- Last gear in the drive of a toy's spinning ring. With a sprung pawl it also parks the ring every 90°.
- Datum: left inner wall of a 5.4 mm wide bay; distances along the axis.
- Bearings, 4.7 mm bore: -1.1 to 0, and 5.4 to 6.7 mm. Shaft shoulders at -1.1 and 7.2 mm.
- Shaft: 3.08 mm round, two flats 2.2 mm apart.
- Driving gear: nylon, 9 teeth, module 0.3, 20°, shift +0.4, 8.1 mm away, from 1.3 to 5.25 mm. Its 11.1 mm wheel fills 0.3 to 1.3 mm.
- Pawl: nose radius 0.5 mm, from 3.65 to 5.25 mm, pressing 0.8 N; at rest its centre is 5.6 mm from the axis. It pivots 9.2 mm from the axis, opposite the driving gear; with the ring level, the shaft's flats face the pivot. Seen from the left, forward is clockwise, and the nose rests 52.5° clockwise of the pivot about the gear's axis.
- Drive: 7 mN m, 600 rpm. The motor must pass the stops forward and be held in reverse; a hand must overcome both below 30 mN m.
- Greased, indoors. 100,000 a year.

Teeth, parking cam and journals belong on one moulding, so the parked angle can't slip against the shaft. Acetal slides well on nylon and in plain bearings.

The centre distance fixes 2 × 8.1 / 0.3 - 9 = 45 teeth. The tooth force is 7 / 6.75 = 1 N. The teeth are 0.49 mm thick at the root and 0.66 mm high. On a 1.5 mm face, with all the force at one tip, that bends them with 6 × 1 × 0.66 / (1.5 × 0.49²) = 11 MPa, under a fifth of acetal's strength of about 60 MPa.

Beside them is a cam of 5.8 mm radius with four notches. With a 10° friction angle, the 20° ramp lets go at 0.8 × 5.6 × tan 30° = 2.6 mN m, which the motor passes. The 60° flank holds to 0.8 × 5.6 × tan 70° = 12 mN m, which stops the motor but yields to a hand.

The 4.6 mm hub runs in both bearings and fills the 8.3 mm between the shoulders. Its flatted bore is 0.04 mm tight, with the last 0.4 mm opened. A pocket 2.25 mm deep cores out the thick middle.

CAD program (CadQuery, mm):

```python
"""Ring gear. Runs in its two bearings on both ends of its own hub.

The axis is z, and z = 0 lies 0.15 mm to the right of the bay's left wall; +x points to the pawl's pivot.
BAY_LEFT, BAY_RIGHT, ROD_IN and HUB_END are measured from the ring's middle.
"""

import math
import cadquery as cq

ROD_IN = 9.7
CORE_FLATS = 2.2
LAND_D = 3.08
MODULE = 0.3
GEAR_TEETH = 45
SHIFT = 0.4
BACKLASH = 0.06
BAY_LEFT = -8.6
BAY_RIGHT = -3.2
END_PLAY = 0.15
STACK, STACK_L = BAY_LEFT + END_PLAY, BAY_RIGHT - BAY_LEFT - 2 * END_PLAY  # where z = 0 lies, and the bay's length between its end plays
GEAR_START = 1.65
GEAR_FACE = 1.5
GEAR_HUB = 4.6
HUB_END = -1.4
CAM_R, NOTCHES, STOP_FLANK, RAMP_FLANK, RAMP_ANGLE = 5.8, 4, 60, 20, 42
PAWL_Y = 9.2
PAWL_SEAT = 5.6
PAWL_NOSE = 0.5
STOP_ANGLE = math.degrees(math.acos(PAWL_SEAT / PAWL_Y))  # here the nose lifts straight away from the shaft


def polar(radius, angle):
    return radius * math.cos(math.radians(angle)), radius * math.sin(math.radians(angle))


def rotated(point, angle):
    """The point, turned about z."""
    c, s = polar(1, angle)
    return point.x * c - point.y * s, point.x * s + point.y * c


def keyed(d, flats):
    """The core shaft's section: round, with two flats across x."""
    return cq.Sketch().circle(d / 2).rect(flats, d + 1, mode="i")


def teeth(count, shift):
    """An involute spur gear of 20 degrees; a tooth points along +x. It gives the backlash, and its tips are cut short, so that they touch the pinions' flanks only outside the base circles."""
    pitch, pressure = MODULE * count / 2, math.radians(20)
    base, tip, root = pitch * math.cos(pressure), pitch + MODULE * (shift + 0.95), pitch - MODULE * (1.25 - shift)
    thick = MODULE * (math.pi / 2 + 2 * shift * math.tan(pressure)) - BACKLASH

    def half(r):
        roll = math.acos(min(base / r, 1))
        return math.degrees(thick / (2 * pitch) + math.tan(pressure) - pressure - math.tan(roll) + roll)

    middle, step = (root + tip) / 2, 360 / count
    profile = cq.Workplane("XY", origin=(0, 0, GEAR_START)).moveTo(*polar(root, -half(root)))
    for at in (k * step for k in range(count)):
        profile = (
            profile
            .threePointArc(polar(middle, at - half(middle)), polar(tip, at - half(tip)))
            .threePointArc(polar(tip, at), polar(tip, at + half(tip)))
            .threePointArc(polar(middle, at + half(middle)), polar(root, at + half(root)))
            .threePointArc(polar(root, at + step / 2), polar(root, at + step - half(root)))
        )
    return profile.close().extrude(GEAR_FACE)


def cam_body(start, end):
    """Four notches, two for the level ring and two for the upright one. Each has a steep flank that stops the ring in reverse, and a ramp that leads on."""
    seat, step, nose = cq.Vector(PAWL_SEAT, 0), 360 / NOTCHES, PAWL_NOSE + 0.01
    steep, gentle = (seat + cq.Vector(*polar(nose, angle)) for angle in (180 - STOP_FLANK, 180 + RAMP_FLANK))
    rise = cq.Vector(*polar(1, 90 - STOP_FLANK))
    crest = steep + rise * (math.sqrt(steep.dot(rise) ** 2 + CAM_R ** 2 - steep.dot(steep)) - steep.dot(rise))
    # the flanks are tangent to the nose and meet on their bisector
    half = (STOP_FLANK + RAMP_FLANK) / 2
    valley = seat + cq.Vector(*polar(nose / math.cos(math.radians(half)), 180 + (RAMP_FLANK - STOP_FLANK) / 2))

    profile = cq.Workplane("XY", origin=(0, 0, start)).moveTo(*rotated(crest, STOP_ANGLE))
    corners = []
    for at in (STOP_ANGLE - k * step for k in range(NOTCHES)):
        profile = (
            profile
            .lineTo(*rotated(valley, at))
            .lineTo(*rotated(gentle, at))
            .tangentArcPoint(polar(CAM_R, at - RAMP_ANGLE), relative=False)
            .threePointArc(polar(CAM_R, at - RAMP_ANGLE - 10), rotated(crest, at - step))
        )
        corners += [rotated(crest, at), rotated(valley, at)]
    return (
        profile.close().extrude(end - start)
        .edges("|Z")
        .filter(lambda e: any(math.dist((e.Center().x, e.Center().y), corner) < 0.01 for corner in corners))
        .fillet(0.2)
    )


def gear_pocket():
    """Cores out the cam from behind."""
    return (
        cq.Workplane("XZ")
        .polyline([(GEAR_HUB / 2, GEAR_START), (CAM_R - 1.7, GEAR_START), (CAM_R - 1.8, STACK_L - 1.2), (GEAR_HUB / 2 + 0.05, STACK_L - 1.2)])
        .close()
        .revolve(360, (0, 0), (0, 1))
        .faces(">Z").edges().fillet(0.4)
    )


start, end, cam = -ROD_IN - STACK, HUB_END - STACK, GEAR_START + GEAR_FACE
hub = cq.Workplane("XY", origin=(0, 0, start)).circle(GEAR_HUB / 2).extrude(end - start)
bore = cq.Workplane("XY", origin=(0, 0, start)).placeSketch(keyed(LAND_D - 0.04, CORE_FLATS - 0.04)).extrude(end - start)
recess = cq.Workplane("XY", origin=(0, 0, end - 0.4)).placeSketch(keyed(LAND_D + 0.2, CORE_FLATS + 0.2)).extrude(0.4)

result = (
    teeth(GEAR_TEETH, -SHIFT)
    .union(cam_body(cam, STACK_L - END_PLAY))
    .union(hub)
    .cut(gear_pocket())
    .cut(bore)
    .cut(recess)
)
```
